A removable bracket holds the cold cap and baffle disc over the hot top jet of a diffusion pump, and leads their heat to a water-cooled block.

Measure x outward from the pump axis, z up from the block's seat.

- Block: seat 42 mm wide from x = 36.5 to a 3 mm high stop at x = 52. Two M4 threads cross the seat at x = 43.9, y = ±15.5, leaning 25° towards the axis going up. They take M4 × 16 screws with 7 mm heads.
- Disc: 69 mm across, centred on the axis, underside at z = 6. Two M4 × 10 screws come down through its 3 mm thickness at x = 29.5, y = ±6.
- Cap: 49 mm across, hangs below the disc and must not be touched.
- A spring pushes the disc up with 18 N on the axis.
- Heat: about 15 W, to be tested.
- Must lift out through a 70 mm bore for washing in solvent. Works in vacuum and oil vapour.
- Quantity: 400 a year.

This is a short heat path that also works as a cantilever. A plate of 6 mm 6061 aluminium does both. It is laser cut, then drilled, tapped and spot faced.

At 42 mm wide it has 252 mm² of section. From the middle of the disc's overlap to the middle of the block's seat is about 14 mm, so 15 W costs 15 × 0.014 / (167 × 252 × 10⁻⁶) = 5 K, besides the joints.

The inner edge is at x = 25.5. That leaves 1 mm to the cap and gives the disc a 9 mm overlap. The disc's screws thread straight into the plate, so they need no nuts.

The block's screws sit in 8 mm spot faces tilted 25°. Each seat's centre is 4 mm above the underside, so the whole circle lies below the top face and at least 2.3 mm of metal stays under the head. Bending there, counting only the 26 mm outside the spot faces, is 18 × 43.9 / (26 × 6² / 6) = 5 MPa.

CAD program (build123d, mm):

```python
"""Cold rib. Carries and cools the cold cap. Its screws lean toward the inlet, for a straight key, and draw it against the block's fence."""

from build123d import *

BLOCK_W = 42
FENCE_X = 52
RIB_X, RIB_T = 25.5, 6
RIB_SCREW_X, RIB_SCREW_PITCH, RIB_SCREW_SEAT, RIB_SCREW_LEAN, RIB_SPOT_D = 42, 31, 4, 25, 8
COLD_SCREWS = [(29.5, -6), (29.5, 6)]
CLEAR = {3: 3.4, 4: 4.5, 6: 6.6}  # clearance holes
UP = (Align.CENTER, Align.CENTER, Align.MIN)
RIB_SCREWS = [Pos(RIB_SCREW_X, s * RIB_SCREW_PITCH / 2, RIB_SCREW_SEAT) * Rot(0, -RIB_SCREW_LEAN, 0) for s in (-1, 1)]

with BuildPart() as part:
    with BuildSketch():
        with Locations(((RIB_X + FENCE_X) / 2, 0)):
            RectangleRounded(FENCE_X - RIB_X, BLOCK_W, 3)
    extrude(amount=RIB_T)
    with Locations(RIB_SCREWS):
        Hole(CLEAR[4] / 2)
        Cylinder(RIB_SPOT_D / 2, RIB_T, align=UP, mode=Mode.SUBTRACT)
    with Locations(COLD_SCREWS):
        Hole(4 / 2)

result = part.part
```
